This is the fastest compound gear of a servo, on a 1.5 mm steel pin at up to 2,360 rpm and 0.010 N m, greased and in air that may be damp; heights are from the servo's base. A 9-tooth brass motor pinion (module 0.3, 20°, shift +0.4) on 9.0 mm centres drives it from Z 21.7 to 23.5 at 5.67 : 1, and it drives a 50-tooth acetal wheel (module 0.3, 25°, shift −0.25, teeth thinned 0.06 mm) on the same centres from Z 23.5 to 25.2. It rests at Z 22, supports another gear at Z 25.7, and has to slip in sideways, before its pin, between a post face 8.5 mm from its axis and a 3.3 mm boss that overhangs the motor's axis from Z 23.8; the yearly need is 100,000.

The wheel's load is small: 0.010 N m at 7.65 mm is 1.3 N on its teeth. A 1.0 mm face is enough, and it leaves 0.5 mm below the 50-tooth wheel. The 10-tooth pinion bears more: the same torque at 1.5 mm is 6.7 N, which over the 1.7 mm in mesh, with a form factor of about 0.35, bends its teeth at about 38 MPa. Damp nylon yields near 45 MPa, so they hold with little to spare, and only because 0.010 N m is the stall torque, which the servo's controller cuts to a third after 2 s. Plain nylon teeth mesh here with brass and acetal, not with their own kind.

Nylon swells in damp air, so the wheel's 51 teeth are thinned by 0.08 mm. The wheel is 15.7 mm across. Shifted 0.6 mm toward the post, it clears both the post and the overhanging boss by about 0.1 mm, so it can come down and then slide home.

The 10-tooth pinion above continues to Z 25.7 and acts as the spacer for the next gear. The bore is 1.55 mm, held to H9 and within 0.04 mm of the teeth, because fine teeth soon lose contact when their centres spread. One moulding core forms both sets of teeth. The gate is on the axis of the plain face, and countersinking the bore removes it.

The part in CadQuery (millimetres):

```python
"""First gear."""

import math
import cadquery as cq

PIN_PLAY = 0.05
GEAR_GAP = 0.5
STAGES = [(0.3, 9, 51, 20, 0.4, 1), (0.3, 10, 50, 25, 0.25, 1.7), (0.5, 8, 28, 25, 0.3, 3), (0.6, 10, 27, 25, 0.15, 4.3)]
TOOTH_STOCK = [(0, -0.08), (0.01, -0.06), (0.06, -0.1), (-0.04, 0)]
ROOT_ROUNDS = (0.25, 0.5)  # their height in modules, on pinions and on wheels
FACES = [stage[-1] for stage in STAGES]
PIN_D = 1.5
GEAR_BORE, BORE_MOUTHS = PIN_D + PIN_PLAY, (2.1, 1.85)  # countersunk where the gate was, and cored at the other end
FIRST_Z = 22
SECOND_Z = FIRST_Z + FACES[0] + GEAR_GAP
THIRD_Z = SECOND_Z + FACES[1] + GEAR_GAP


def polar(radius, angle):
    return radius * math.cos(angle), radius * math.sin(angle)


def gear_sizes(stage, wheel):
    """Module, teeth, shift, and the root and tip radii of one gear of a stage."""
    module, pinion_teeth, wheel_teeth, _, shift, _ = STAGES[stage]
    teeth, shift = (wheel_teeth, -shift) if wheel else (pinion_teeth, shift)
    return module, teeth, shift, module * (teeth / 2 + shift - 1.25), module * (teeth / 2 + shift + 1)


def gear_outline(stage, wheel, z):
    """Involute teeth. A pinion has a tooth on +X, a wheel a gap."""
    module, teeth, shift, root, tip = gear_sizes(stage, wheel)
    alpha = math.radians(STAGES[stage][3])
    base = module * teeth / 2 * math.cos(alpha)
    thickness = math.pi / 2 + 2 * shift * math.tan(alpha) + TOOTH_STOCK[stage][wheel] / module
    foot = root + ROOT_ROUNDS[wheel] * module
    start, step = foot if wheel else max(foot, base), 2 * math.pi / teeth

    def half_tooth(radius):
        roll = math.acos(min(base / radius, 1))
        return thickness / teeth + math.tan(alpha) - alpha - math.tan(roll) + roll

    flank = (0, 0.45, 1) if wheel else (0, 0.1, 0.3, 0.62, 1)
    radii = [start + share * (tip - start) for share in flank]
    # up one flank, over the tip and down the other, every second point the middle of an arc
    tooth = [(r, -half_tooth(r)) for r in radii] + [(tip, 0)] + [(r, half_tooth(r)) for r in reversed(radii)]
    half = half_tooth(start)

    outline = cq.Workplane("XY", origin=(0, 0, z)).moveTo(*polar(foot, wheel / 2 * step - half))
    for k in range(teeth):
        turn = (k + wheel / 2) * step
        if start > foot:
            outline = outline.lineTo(*polar(start, turn - half))
        for (mid_r, mid_a), (end_r, end_a) in zip(tooth[1::2], tooth[2::2]):
            outline = outline.threePointArc(polar(mid_r, turn + mid_a), polar(end_r, turn + end_a))
        if start > foot:
            outline = outline.lineTo(*polar(foot, turn + half))
        outline = outline.threePointArc(polar(root, turn + step / 2), polar(foot, turn + step - half))
    return outline.close()


def pin_bore(gated, far):
    """The bore of a gear that runs on a pin, from its gated face to the other, with a lead-in at each end."""
    bore, gated_mouth, far_mouth = GEAR_BORE / 2, BORE_MOUTHS[0] / 2, BORE_MOUTHS[1] / 2
    return (
        cq.Workplane("XZ")
        .polyline([
            (0, gated),
            (gated_mouth, gated),
            (bore, gated + (gated_mouth - bore) / math.tan(math.radians(45))),
            (bore, far - (far_mouth - bore) / math.tan(math.radians(30))),
            (far_mouth, far),
            (0, far),
        ])
        .close()
        .revolve(360, (0, 0), (0, 1))
    )


wheel = gear_outline(0, True, FIRST_Z).extrude(FACES[0])
pinion = gear_outline(1, False, FIRST_Z + FACES[0]).extrude(THIRD_Z - FIRST_Z - FACES[0])

result = wheel.union(pinion).cut(pin_bore(FIRST_Z, THIRD_Z))
```
